A navigation antenna stands on a short mast on an unmanned aircraft's back. This part holds the mast to the deck.

- The deck offers a flat seat 42.4 wide and 56.4 long, with M3 threads at 15 to each side and 22 fore and aft of its centre.
- The mast is a carbon tube, 8 outside and 6 inside. It leans 14 degrees aft, and its axis meets the seat's centreline 3 above the deck.
- One 1.8 mm coaxial lead and four 0.8 mm cores go from the deck up inside the mast.
- A foam frame, 16 × 16 with corners of 5 radius, and 1.5 thick, seals the cable hole in the deck. It should be squeezed to 1.0.
- Load: 2 N sideways, 100 above the deck, from 4 g and wind.
- Rain, sun, up to 55 °C. 40 a year.

The load is small: 2 N at 100 mm is 0.2 N m. What matters is the angle, the cable way and the seal. A raked socket on a flat plate is awkward to mill but free in sintered PA12, which also needs no tool.

The plate is 42 × 56 × 3 mm and drops into the deck's seat. Four 3.4 mm holes take the M3 screws.

The socket is a cone, 15 mm across at its foot and 11 mm at its top, leaning 14 degrees. The tube is bonded 16 mm deep in an 8.2 mm bore. Over that length the moment becomes a couple of about 12 N, which the wall, 1 mm at its thinnest on the rim, carries easily. The tube stands on a shoulder, and a 6 mm hole below it continues the tube's own bore, so the leads meet no step.

A recess 1 mm deep underneath holds the foam frame and sets its squeeze when the plate is screwed down flat.

The part in CadQuery (millimetres):

```python
"""Mast foot."""

import cadquery as cq

FOOT_SIZE = (42, 56, 3)
MAST_RAKE = 14
MAST_D = 8
MAST_GASKET = (16, 16)
DECK_RECESS = 1
FOOT_SCREWS = [(x, y) for x in (-15, 15) for y in (-22, 22)]
UP = (True, True, False)


def on_mast(*points):
    """A round piece on the raked mast axis, from its half section (radius, z)."""
    return (
        cq.Workplane("XZ")
        .polyline(points)
        .close()
        .revolve(360, (0, 0), (0, 1))
        .rotate((0, 0, 0), (1, 0, 0), -MAST_RAKE)
        .translate((0, 0, FOOT_SIZE[2]))
    )


foot = (
    cq.Workplane("XY")
    .box(*FOOT_SIZE, centered=UP)
    .edges("|Z")
    .fillet(3)
    .faces(">Z")
    .workplane(origin=(0, 0, FOOT_SIZE[2]))
    .pushPoints(FOOT_SCREWS)
    .hole(3.4)
)

socket = on_mast((0, -1), (7.5, -1), (5.5, 16), (0, 16))

r = (MAST_D + 0.2) / 2
bore = on_mast(
    (0, -6), (3, -6), (3, 0), (r, 0), (r, 15.6), (r + 0.4, 16), (r + 0.4, 17), (0, 17)
)

recess = (
    cq.Workplane("XY")
    .box(*MAST_GASKET, DECK_RECESS, centered=UP)
    .edges("|Z")
    .fillet(5)
)

result = foot.union(socket).cut(bore).cut(recess)
```
